Every time a label applicator is swung shut against its printer, it must come back to the same place. A pin does that, one per unit, 150 a year.

It sits in a steel strip 5 mm thick with a 4.00 mm hole, and must stay there for good. The strip lies on an aluminium plate, also 5 mm thick, with a 4.2 mm hole in line. The pin must reach into that hole as well, so that the strip can't turn, but must not come out underneath.

On the other side the printer has a hole for a 4 mm pin. It accepts anything up to 7 mm above the strip and wants at least 3 mm of full diameter. The hole's rim leaves room for a shoulder up to 8 mm across and 1.5 mm high.

The sideways load is the cylinder's thrust, 90 N. The surface is rubbed at each closing, in dry air.

A pin that is rubbed at each closing can't rely on plating, so it is turned from stainless 303, which also cuts freely.

The shank is 4.03 mm, a 0.03 mm press fit in the strip. It is 9 mm long: 5 mm in the strip, 4 mm in the plate, and 1 mm short of the plate's far side. A chamfer starts it straight.

A collar of 7 x 1 mm stops the pin at the right depth when it is pressed in. Above it stand 5 mm of 4 mm pin, with the last 1 mm tapered to find the printer's hole. That leaves 4 mm at full diameter.

With 90 N at the top of the full diameter, the root sees 90 × 4 / 6.3 = 57 MPa, which this steel bears easily.

The part in CadQuery (millimetres):

```python
"""Locating pin."""

import cadquery as cq

PIN_D, PIN_GRIP, PIN_SHANK_L, PIN_COLLAR_D, PIN_COLLAR_T, PIN_L = 4, 0.03, 9, 7, 1, 6

seat, collar, r = (PIN_D + PIN_GRIP) / 2, PIN_COLLAR_D / 2, PIN_D / 2

pin = (
    cq.Workplane("XZ")
    .polyline([
        (0, -PIN_SHANK_L),
        (seat - 0.4, -PIN_SHANK_L),
        (seat, 0.6 - PIN_SHANK_L),
        (seat, 0),
        (collar, 0),
        (collar, PIN_COLLAR_T),
        (r, PIN_COLLAR_T),
        (r, PIN_L - 1),
        (r - 0.7, PIN_L),
        (0, PIN_L),
    ])
    .close()
    .revolve(360, (0, 0, 0), (0, 1, 0))
)

result = pin
```
